- Takes 68 N m from a servo motor's shaft and drives three planets, at up to 4,000 rpm.
- z runs toward the motor; the motor's face is at z = 121.5.
- Planets: 36 teeth, module 0.9, 20°, 15° left-hand, shift +0.65, 29 from the axis, z = 28.6 to 50.4. This part has 24 teeth.
- Surrounding carrier: 36 bore from z = 27 to 59, then 69 bore to z = 70.
- Bearing 45 × 75 × 16, z = 70 to 86, then a 0.5 shim and a 1.75 retaining ring. It takes 1.6 kN of tooth thrust, either way.
- Seal for a 40 track, z = 92 to 99, pushed on from the motor end.
- Clamp collar, 35 bore, z = 103 to 117, squeezes this part onto the motor's shaft.
- Motor shafts: 32 × 50 directly, 24 × 50 through a sleeve.
- Greased at the teeth. 3,000 a year.

A separate coupling would add the motor shaft's length, so sun, hub and collet are one piece and the motor's shaft runs in under the bearing. The 32.03 bore ends at z = 70.5, 1 mm beyond a 50 mm shaft.

The part is turned from tempered 31CrMoV9, hobbed, and nitrided 0.2 deep. Without a quench the teeth need no grinding; a wheel of usual size would hit the hub flange anyway. The neck between teeth and flange gives a 25 mm hob room to run out; a 40 mm one would hit the flange. At 21 diameter the neck sees 37 MPa in shear.

The flange at z = 68 takes thrust one way, the retaining ring the other. A 25° cone ahead of the 40 track opens the seal's lip.

The collet wall is 1.5, cut by three slits, so the collar closes it easily. Bearing seat, seal track and collet are ground last.

The model, in CadQuery:

```python
"""Input shaft. Right-handed sun, neck, hub and collet in one piece."""

import math
import cadquery as cq

MOTOR_FACE_X = 121.5
EDGE = 0.5
FILLET, SHOULDER_R, SHAFT_R = 0.5, 0.8, 1.2  # radii
INPUT_BEARING = 45, 75, 16, 4.8, 8.7, 13  # 6009
INPUT_BEARING_X = 70
SHIM_X = INPUT_BEARING_X + INPUT_BEARING[2]
PRESS = 0.01  # journals k5
INPUT_JOURNAL_D = INPUT_BEARING[0] + PRESS
SHIM_T = 0.5
CLIP_X = SHIM_X + SHIM_T
HUB_CLIP = 42.5, 1.85, 1.75, 4.7, 6.7, 2.5  # DIN 471 45 x 1.75
HUB_GROOVE_X = CLIP_X + HUB_CLIP[2] - HUB_CLIP[1], CLIP_X + HUB_CLIP[2]
INPUT_SEAL = 40, 58, 7
MODULE = 0.9  # the nearest hob
PRESSURE_ANGLE, HELIX = 20, 15
SUN_TEETH = 24
SHIFT = 0.65  # of sun and planets; the ring takes three times as much
TIP_CUT = 0.12  # off the tips of sun and planets, which leaves a quarter of a module over the roots
TOOTH_CHAMFER = 1
SUN_X, SUN_END_X, NECK_X = 28, 51, 54
NECK_D, NECK_R, HUB_FLANGE_D, HUB_FLANGE_X, TRACK_X = 21, 5, 51, 68, 91
LARGEST_SHAFT_D, SHAFT_PLAY = 32, 0.03  # F7 on the motor's k6 shaft
MOTOR_SHAFT_L = 50
COLLET_D, COLLET_BORE_D, COLLET_FLOOR_X = 35, LARGEST_SHAFT_D + SHAFT_PLAY, MOTOR_FACE_X - MOTOR_SHAFT_L - 1
COLLET_SLITS, SLIT_W = 3, 1.5
SLIT_SAW_D, SLIT_SAW_R, SLIT_SAW_X = 40, 24, 121.5  # where the saw stops; the slits end just ahead of the collar, under the lip's free bore
COLLAR_X = 103
COLLAR_W = 14
COLLAR_PLAY = 0.05
LIP_LEAD_D, LIP_LEAD_ANGLE = 36.8, 25  # DIN 3760: the cone that opens the input seal's lip
TRACK_END_X = COLLAR_X - (INPUT_SEAL[0] - LIP_LEAD_D) / 2 / math.tan(math.radians(LIP_LEAD_ANGLE))
SLEEVE_LIP_T = 1
HUB_END_X = COLLAR_X + COLLAR_W - SLEEVE_LIP_T  # the lip lies flush with the collar, 1.5 short of the motor's pilot


def half_section(corners):
    """The closed outline from corners (diameter, z, size); size: a chamfer if positive, a fillet radius if negative."""
    points = [cq.Vector(corner[0] / 2, corner[1]) for corner in corners]
    section = cq.Workplane("XZ").moveTo(points[0].x, points[0].y)
    for k, (point, corner) in enumerate(zip(points[1:], corners[1:]), 1):
        size = corner[2] if len(corner) > 2 else 0
        if size == 0:
            section = section.lineTo(point.x, point.y)
            continue
        back, on = ((points[(k + step) % len(points)] - point).normalized() for step in (-1, 1))
        half_angle = back.getAngle(on) / 2
        leg = size if size > 0 else -size / math.tan(half_angle)
        start, end = point + back * leg, point + on * leg
        section = section.lineTo(start.x, start.y)
        if size > 0:
            section = section.lineTo(end.x, end.y)
        else:
            middle = point + (back + on).normalized() * (-size * (1 / math.sin(half_angle) - 1))
            section = section.threePointArc((middle.x, middle.y), (end.x, end.y))
    return section.close()


def pitch_d(teeth):
    return teeth * MODULE / math.cos(math.radians(HELIX))


def tip_d(teeth):
    return pitch_d(teeth) + 2 * MODULE * (1 + SHIFT) - 2 * TIP_CUT


def root_d(teeth):
    return pitch_d(teeth) - 2 * MODULE * (1.25 - SHIFT)


def twist(teeth, length):
    """Degrees by which a right-handed tooth winds over that length."""
    return math.degrees(2 * length * math.tan(math.radians(HELIX)) / pitch_d(teeth))


def half_tooth(teeth, shift, d):
    """Half the angle, in radians, that an involute tooth spans at the diameter d."""
    slope = math.tan(math.radians(PRESSURE_ANGLE))
    at_pitch = math.atan(slope / math.cos(math.radians(HELIX)))
    at_d = math.acos(pitch_d(teeth) * math.cos(at_pitch) / d)
    return ((math.pi / 2 + 2 * shift * slope) / teeth
            + math.tan(at_pitch) - at_pitch - math.tan(at_d) + at_d)


def helical_teeth(teeth, shift, inner_d, outer_d, z0, z1, angle):
    """A right-handed toothed core from z0 to z1, with the middle of one tooth at that angle at z0."""
    def at(d, turn):
        return d / 2 * math.cos(turn), d / 2 * math.sin(turn)

    middle_d = (inner_d + outer_d) / 2
    root, flank, tip = (half_tooth(teeth, shift, d) for d in (inner_d, middle_d, outer_d))
    pitch = 2 * math.pi / teeth
    outline = cq.Workplane("XY", origin=(0, 0, z0)).moveTo(*at(inner_d, math.radians(angle) - root))
    for k in range(teeth):
        middle = math.radians(angle) + k * pitch
        outline = (
            outline
            .threePointArc(at(middle_d, middle - flank), at(outer_d, middle - tip))
            .threePointArc(at(outer_d, middle), at(outer_d, middle + tip))
            .threePointArc(at(middle_d, middle + flank), at(inner_d, middle + root))
            .threePointArc(at(inner_d, middle + pitch / 2), at(inner_d, middle + pitch - root))
        )
    return outline.close().twistExtrude(z1 - z0, twist(teeth, z1 - z0))


INPUT_OUTLINE = [
    (0, SUN_X), (root_d(SUN_TEETH) - 0.4, SUN_X), (tip_d(SUN_TEETH), SUN_X + TOOTH_CHAMFER), (tip_d(SUN_TEETH), SUN_END_X),
    (NECK_D, NECK_X), (NECK_D, HUB_FLANGE_X, -NECK_R), (HUB_FLANGE_D, HUB_FLANGE_X, EDGE), (HUB_FLANGE_D, INPUT_BEARING_X),
    (INPUT_JOURNAL_D, INPUT_BEARING_X, -SHOULDER_R), (INPUT_JOURNAL_D, HUB_GROOVE_X[0]), (HUB_CLIP[0], HUB_GROOVE_X[0]),
    (HUB_CLIP[0], HUB_GROOVE_X[1]), (INPUT_JOURNAL_D, HUB_GROOVE_X[1]), (INPUT_JOURNAL_D, TRACK_X, EDGE),
    (INPUT_SEAL[0], TRACK_X, -FILLET), (INPUT_SEAL[0], TRACK_END_X, -SHAFT_R), (LIP_LEAD_D, COLLAR_X), (COLLET_D - COLLAR_PLAY, COLLAR_X, -FILLET),
    (COLLET_D - COLLAR_PLAY, HUB_END_X, EDGE), (COLLET_BORE_D, HUB_END_X, EDGE), (COLLET_BORE_D, COLLET_FLOOR_X, -SHOULDER_R), (0, COLLET_FLOOR_X)]

gaps = (
    cq.Workplane("XY", origin=(0, 0, SUN_X - 0.5))
    .circle(tip_d(SUN_TEETH))
    .extrude(NECK_X - SUN_X + 1)
    .cut(helical_teeth(SUN_TEETH, SHIFT, root_d(SUN_TEETH), tip_d(SUN_TEETH) + 0.2, SUN_X - 1, NECK_X + 1,
                       -twist(SUN_TEETH, 1)))
)
shaft = half_section(INPUT_OUTLINE).revolve(360, (0, 0, 0), (0, 1, 0)).cut(gaps)

saw = (
    cq.Workplane("XZ")
    .center(SLIT_SAW_R, SLIT_SAW_X)
    .circle(SLIT_SAW_D / 2)
    .extrude(SLIT_W / 2, both=True)
)
for k in range(COLLET_SLITS):
    shaft = shaft.cut(saw.rotate((0, 0, 0), (0, 0, 1), 90 + k * 360 / COLLET_SLITS))

result = shaft
```
